When a power plug is withdrawn, its pilot contact must part first, so that a contactor upstream cuts the current; this is the socket's half, for 10 A, 10,000 a year. From its mouth, a 6 mm pin enters 10.5 mm, a spring band 7 mm wide sits on a 7.6 mm diameter from 3 mm, the front carrier leaves a 9.4 mm bore and stops forward pull at 67 mm with an edge round a 10.7 mm hole, and the rear carrier's well narrows from 13.2 to 12.3 mm, with its floor at 112.3 mm. On that floor a pad 4.7 mm high stands 4.2 mm from the axis; 90° clockwise from it, seen from the mouth, an M4x6 screw at 107.5 mm clamps a 1 to 2.5 mm² wire 0.5 mm beyond the axis, and plugging may load the part with 80 N either way.

A short pin and a distant wire call for a long, slim contact: 112 mm of turned C360 brass, nickel plated. The front 67 mm is 8 mm across and the rest 12. The step between them takes the forward pull.

The pin bore is 5.8 mm, so its four fingers must spring 0.1 mm a side over the 6 mm pin. Slits 30 mm deep keep them supple, and a groove seats the band that presses them inward.  Under the band, 7.6 mm outside and 5.8 inside less four 1 mm slits leaves 15 mm², or under 0.7 A/mm² at 10 A.

The M4 thread runs on to the far wall of the 2.8 mm wire bore. If the thread stopped at the bore's axis, 1.4 mm would stay open, and a solid 1 mm² wire, 1.1 mm thick, would be loose. A flat 2 mm deep meets the pad and keeps the screw facing its opening.

The model, in build123d:

```python
"""Pilot sleeve, standing on its terminal's end at Z = 0, with its mouth at Z = 112, its screw toward +X and its flat toward +Y.

Constants that end in _Z are levels in the whole receptacle, 0 at the receptacle's own mouth and negative toward the panel.
"""

from math import radians, tan
from build123d import *

DRAFT, FLOAT = 0.55, 0.3
SEAT_Z = -89
PLATE_THICK = 3
JOINT_Z = SEAT_Z - PLATE_THICK
PILOT_TIP_Z = -25
SLIT_WIDTH = 1
TERMINAL_D = 22
FLAT_DEPTH = 2
FLAT_LENGTH = 5
WIRE_LEAD_IN = 0.75
PILOT_BAND = (7.6, 0.3, 7, 20)
BAND_SETBACK = 3
NOSE_LENGTH = 2
PILOT_D, PILOT_LENGTH, PILOT_NOSE_D, PILOT_NOSE = 12, 112, 8, PILOT_TIP_Z - JOINT_Z
PILOT_BORE, PILOT_DEPTH, PILOT_SLIT, PILOT_LEAD_IN = 5.8, 32, 30, 0.3  # its fingers spring over the IEC 60309-2 pin of 6, 31.5 long
PILOT_WIRE_BORE, PILOT_WIRE_DEPTH, PILOT_WIRE_OFFSET = 2.8, 10, 0.5  # 1 to 2.5 mm2
PILOT_THREAD = 4
PILOT_SCREW = 4.5
PILOT_TERMINAL = PILOT_WIRE_BORE, PILOT_WIRE_DEPTH, PILOT_WIRE_OFFSET, PILOT_THREAD, [PILOT_SCREW], PILOT_WIRE_BORE / 2
PITCH, TAP_RUN_OUT = {4: 0.7, 10: 1.5}, 1.6  # run-out in pitches
UP, DOWN = (Align.CENTER, Align.CENTER, Align.MIN), (Align.CENTER, Align.CENTER, Align.MAX)


def lean(length, angle=DRAFT):
    return abs(length) * tan(radians(angle))


def profile(*points):
    """A half section of (radius, level) corners."""
    return Face(Wire.make_polygon([(r, 0, z) for r, z in points]))


def turned(*points, start=0, arc=360):
    with BuildPart() as body:
        revolve(profile(*points), Axis.Z, arc)
    return body.part.rotate(Axis.Z, start)


PILOT_OUTLINE = [(PILOT_NOSE_D / 2 - 0.5, PILOT_LENGTH), (PILOT_NOSE_D / 2, PILOT_LENGTH - NOSE_LENGTH), (PILOT_NOSE_D / 2, PILOT_LENGTH - PILOT_NOSE),
                 (PILOT_D / 2, PILOT_LENGTH - PILOT_NOSE), (PILOT_D / 2, 0)]
PILOT_SLEEVE = PILOT_OUTLINE, (PILOT_BORE, PILOT_DEPTH, PILOT_LEAD_IN), PILOT_SLIT, PILOT_BAND, PILOT_TERMINAL


def sleeve(outline, pin_bore, slit, band, terminal):
    """A pin bore slit into four fingers with a seat for their band, and behind it an offset wire bore with tapped cross holes and a flat."""
    (bore, depth, lead_in), (seat_d, _, width, _) = pin_bore, band
    wire_bore, wire_depth, wire_offset, thread, screws, past = terminal
    length, r, wire_r = outline[0][1], bore / 2, wire_bore / 2
    floor, top, bottom = length - depth, length - BAND_SETBACK + FLOAT, length - BAND_SETBACK - width - FLOAT
    with BuildPart() as body:
        add(turned(*outline, (0, 0), (0, floor - 0.5 - lean(r - 0.1, 20)), (r - 0.1, floor - 0.5), (r - 0.1, floor), (r, floor),
                   (r, length - lead_in), (r + lead_in, length)))
        add(turned((seat_d / 2, top), (seat_d, top), (seat_d, bottom), (seat_d / 2, bottom)), mode=Mode.SUBTRACT)
        with Locations((0, 0, length)), PolarLocations(0, 2, 0, 180):
            Box(TERMINAL_D, SLIT_WIDTH, slit, align=DOWN, mode=Mode.SUBTRACT)
        with Locations((-wire_offset, 0)):
            add(turned((0, 0), (wire_r + WIRE_LEAD_IN, 0), (wire_r, WIRE_LEAD_IN), (wire_r, wire_depth), (0, wire_depth + lean(wire_r, 31))), mode=Mode.SUBTRACT)
        with BuildSketch(Plane.YZ.offset(-wire_offset - past)), Locations([(0, z) for z in screws]):
            Circle(thread / 2)
        extrude(amount=TERMINAL_D, mode=Mode.SUBTRACT)
        with Locations((0, max(outline)[0])):
            Box(TERMINAL_D, 2 * FLAT_DEPTH, FLAT_LENGTH, align=UP, mode=Mode.SUBTRACT)
    return body.part


r, run_out = (PILOT_THREAD - PITCH[PILOT_THREAD]) / 2, PILOT_WIRE_BORE / 2 + TAP_RUN_OUT * PITCH[PILOT_THREAD]
with BuildPart() as pilot:
    add(sleeve(*PILOT_SLEEVE))
    with Locations(Pos(-PILOT_WIRE_OFFSET, 0, PILOT_SCREW) * Rot(Y=-90)):  # the tap drill runs on under the wire
        add(turned((0, 0), (r, 0), (r, run_out), (0, run_out + lean(r, 31))), mode=Mode.SUBTRACT)

result = pilot.part
```
